- Guides a sprung lock pin that holds a boat's folding thruster and shears when the thruster hits something.
- Datum: the fold axis; heights are above it.
- Bracket roof: from 19 to 27 mm, tapped M12 x 1.
- Hub below: radius 17 mm, turning under the sleeve.
- Pin: 7.0 mm acetal; it reaches 6 mm into the hub, has its shoulder at 25.3 mm, and a 4 mm stem going up to a hand knob. It must lift clear of the hub.
- Spring round the stem: 6 mm outside, 16 mm long when fitted, pressing on the shoulder.
- Side load as the pin shears: about 2 kN.
- Silty fresh water. Make 200 a year.

The pin must shear cleanly, not bend, so the sleeve guides it down to 0.3 mm above the hub. Below the pin's shoulder the 7.1 mm bore holds it for 8 mm. There an average of 2,000 / (7 × 8) = 36 MPa bears on the wall, which 6061-T6 takes.

Everything lies on one axis, so it is turned, from 9/16 inch hexagon bar. The bar's own flats stay above the roof for a spanner. A 10.5 mm relief under the hexagon lets it seat fully on the bracket.

The bore narrows to 6.4 mm at 32.3 mm height. That step stops the pin after 7 mm of lift, 1 mm clear of the hub, so the hand can't crush the spring. The narrower part houses the spring's upper end, and a 2 mm roof with a 4.6 mm hole backs it and passes the stem.

The part in build123d (millimetres):

```python
"""Lock sleeve. Guides the pin down to the hub, so that it shears and doesn't bend; the step in its bore ends the pin's stroke."""

from build123d import *

BRACKET_TOP = 27
HUB_R = 17
LOCK_D = 7.1
LOCK_STROKE = 7
SHEAR_GAP, LOCK_GUIDE, LOCK_THREAD, LOCK_NECK, LOCK_RELIEF, LOCK_HEX, LOCK_ROOF = 0.3, 8, 12, 10.5, 2, 14.287, 2  # M12 x 1 on 9/16 inch hexagon bar
STEM_HOLE = 4.6
SPRING_L = 16
SPRING_POCKET = 6.4
LOCK_LOW = HUB_R + SHEAR_GAP
PIN_TOP = LOCK_LOW + LOCK_GUIDE
LOCK_TOP = PIN_TOP + SPRING_L + LOCK_ROOF


def outline(points, plane=Plane.XZ):
    """A closed sketch through points (u, v); a third number rounds that corner."""
    with BuildSketch(plane) as sketch:
        corners = [p[:2] for p in points]
        Polygon(*corners, align=None)
        for u, v, radius in (p for p in points if len(p) > 2):
            fillet(sketch.vertices().sort_by_distance((u, v, 0))[0], radius)
    return sketch.sketch


r, neck, relief, step, pocket = LOCK_THREAD / 2, LOCK_NECK / 2, BRACKET_TOP - LOCK_RELIEF, PIN_TOP + LOCK_STROKE, PIN_TOP + SPRING_L
with BuildPart() as sleeve:
    with BuildSketch(Plane.XY.offset(LOCK_LOW)):
        RegularPolygon(LOCK_HEX / 2, 6, major_radius=False)
    extrude(amount=LOCK_TOP - LOCK_LOW)
    revolve(outline([(LOCK_D / 2, LOCK_LOW), (r - 0.8, LOCK_LOW), (r, LOCK_LOW + 0.8), (r, relief), (neck, relief), (neck, BRACKET_TOP), (LOCK_HEX, BRACKET_TOP),
                     (LOCK_HEX, LOCK_TOP), (STEM_HOLE / 2, LOCK_TOP), (STEM_HOLE / 2, pocket), (SPRING_POCKET / 2, pocket), (SPRING_POCKET / 2, step), (LOCK_D / 2, step)]),
            mode=Mode.INTERSECT)

result = sleeve.part
```
